A rotary encoder's shaft links a machine's coupling to a code disc inside, and works in oil and coolant at its front end. Measured back from the encoder's mounting face, the coupling (10 mm bore, set screw) grips from -21 to -6 mm, a 10 mm seal lip runs at -1, two 10 x 26 x 8 bearings sit at 8 to 16 and 22 to 30 with a 10 x 1 shaft circlip before the front one, and the disc's hub (8 H7 bore, M3 set screw at 38.2) sits at 34 to 42.4, with a circuit board at 45. It carries 111 N radially or axially at -13.5, the rear bearing is sprung forward, and both set screws must face the same way; 1,500 are needed a year.

The worst bending is at the front bearing's centre: 111 x 25.5 / 98 = 29 MPa. Stainless 303 yields at about 240 MPa, resists coolant and turns well. The shaft is turned from both ends, its flats are milled, and the journals, the coupling end and the rear stub are ground. Where the seal lip runs, the wheel is plunged in without traverse, because a spiral left by turning, or by a traversing wheel, can pump oil past the lip.

A 12.5 mm collar fills the 6 mm between the bearings, so each goes on from its own end and stops against it. One-millimetre necks of 9.6 mm beside the collar let the grinding wheel run out. The journals are 10 mm for a light press. The coupling end is 9.99 mm, so the front bearing passes over it easily.

The coupling's flat is 15 long and 1 deep. It stops 5 mm short of the seal lip, which therefore runs on a full round. The rear stub is 7.99 mm, a sliding fit for the hub, with a flat 8 long on the same side. That length lets the hub be moved before its screw is tightened.

CAD program (CadQuery, mm):

```python
"""Shaft."""

import cadquery as cq

BREAK = 0.3  # broken edges
BEARING_W = 8
FRONT_Z, BEARING_GAP = 8, 6
GAP_Z = FRONT_Z + BEARING_W
REAR_Z = GAP_Z + BEARING_GAP
SHAFT_CLIP_D, SHAFT_CLIP_T = 9.6, 1  # DIN 471
CLIP_PLAY = 0.1  # room to fit a circlip beside a bearing of full width
SHAFT_GROOVE_Z = FRONT_Z - SHAFT_CLIP_T - CLIP_PLAY
SHAFT_D, SHAFT_TIP = 9.99, -21  # 10 g6, takes the coupling
FLAT_DEPTH = 1
FLAT_L = 15
JOURNAL_D = 10  # j5, a light press in the inner rings
COLLAR_D = 12.5  # between the bearings, so that each goes on from its own end
NECK_D, NECK_W = 9.6, 1  # run-out for the grinding wheel
STUB_D, STUB_Z, SHAFT_END = 7.99, 31, 43  # 8 g5
STUB_FLAT_DEPTH, STUB_FLAT_L = 0.5, 8

end, collar, neck, journal, stub = (d / 2 for d in (SHAFT_D, COLLAR_D, NECK_D, JOURNAL_D, STUB_D))
section = [
    (0, SHAFT_TIP), (end - BREAK, SHAFT_TIP), (end, SHAFT_TIP + BREAK),
    (end, SHAFT_GROOVE_Z), (SHAFT_CLIP_D / 2, SHAFT_GROOVE_Z), (SHAFT_CLIP_D / 2, FRONT_Z),
    (journal, FRONT_Z), (journal, GAP_Z - NECK_W), (neck, GAP_Z - NECK_W), (neck, GAP_Z),
    (collar, GAP_Z), (collar, REAR_Z),
    (neck, REAR_Z), (neck, REAR_Z + NECK_W), (journal, REAR_Z + NECK_W),
    (journal, STUB_Z - BREAK), (journal - BREAK, STUB_Z), (stub, STUB_Z),
    (stub, SHAFT_END - BREAK), (stub - BREAK, SHAFT_END), (0, SHAFT_END),
]
shaft = cq.Workplane("XZ").polyline(section).close().revolve(360, (0, 0, 0), (0, 1, 0))

# for the coupling's screw
shaft = shaft.cut(
    cq.Workplane("XY", origin=(0, end, SHAFT_TIP))
    .box(SHAFT_D, 2 * FLAT_DEPTH, FLAT_L, centered=(True, True, False))
)
# for the hub's screw
shaft = shaft.cut(
    cq.Workplane("XY", origin=(0, stub, SHAFT_END - STUB_FLAT_L))
    .box(STUB_D, 2 * STUB_FLAT_DEPTH, STUB_FLAT_L, centered=(True, True, False))
)

result = shaft
```
